- Keeps a drone's 480 g battery from sliding back, and keeps the battery away from bolt ends behind it.
- Datum: underside of the frame's plate, at the battery's rear face; y runs rearward.
- The battery is 42 mm wide. Its top lies 1.4 mm below the plate.
- Its power leads leave the rear face 26 mm or more below the plate and must stay free.
- Four M3 bolts come down through the plate at x ±16, y 11 and 26. They end 10.4 mm below it and carry nuts.
- In a hard landing the battery pushes back with about 26 N.
- Twelve a year; outdoors, dry.

The four bolts are there already, so the stop hangs on them and needs no fastening of its own. It is a small hood in printed PA12: a 3 mm top plate under the frame, a 3 mm front wall and 2 mm sides, open below so that a socket reaches the nuts.

The front wall goes down 16 mm. That is past the bolt ends at 10.4 mm, so the battery cannot touch them, and it stays 10 mm above the power leads. At 48 mm it is wider than the battery.

With all 26 N at its lower edge, 13 mm below the top plate, the wall sees 26 × 13/(48 × 3²/6) = 4.7 MPa, without help from the sides. The sides slope up toward the rear, where nothing presses. A 1 mm chamfer takes the edge off the front wall's foot.

The model, in OpenSCAD:

```openscad
// Battery stop. Its origin is on the plate's underside, in the face that the battery meets.

$fn = 96;

CLEAR_M3 = 3.4;
TAB_SLOT_X = 16;
BATTERY_SIZE = [42, 140, 41];
BATTERY_Y = -15;
BATTERY_REAR = BATTERY_Y + BATTERY_SIZE[1] / 2;
STOP_SIZE = [48, 32, 16];  // the battery's end stop, which stands between the battery and the four bolts' nuts
STOP_T = 3;
MAST_Y = 75;
FOOT_BOLT_Y = [-9, 6];
FOOT_BOLTS = [for (x = [-TAB_SLOT_X, TAB_SLOT_X], y = FOOT_BOLT_Y) [x, MAST_Y + y]];

wide = STOP_SIZE[0];
long = STOP_SIZE[1];
high = STOP_SIZE[2];
eps = 0.01;

module stop() {
    difference() {
        rotate([90, 0, 90])
            linear_extrude(wide, center = true)
                polygon([[0, 0], [0, 1 - high], [1, -high], [long / 2, -high], [long, -STOP_T], [long, 0]]);

        translate([-(wide - 4) / 2, STOP_T, -STOP_T - high])
            linear_extrude(high)
                offset(r = 2) offset(delta = -2)
                    square([wide - 4, 2 * long]);

        for (p = FOOT_BOLTS)
            translate([p[0], p[1] - BATTERY_REAR, -high - eps])
                cylinder(h = high + 2 * eps, d = CLEAR_M3);
    }
}

stop();
```
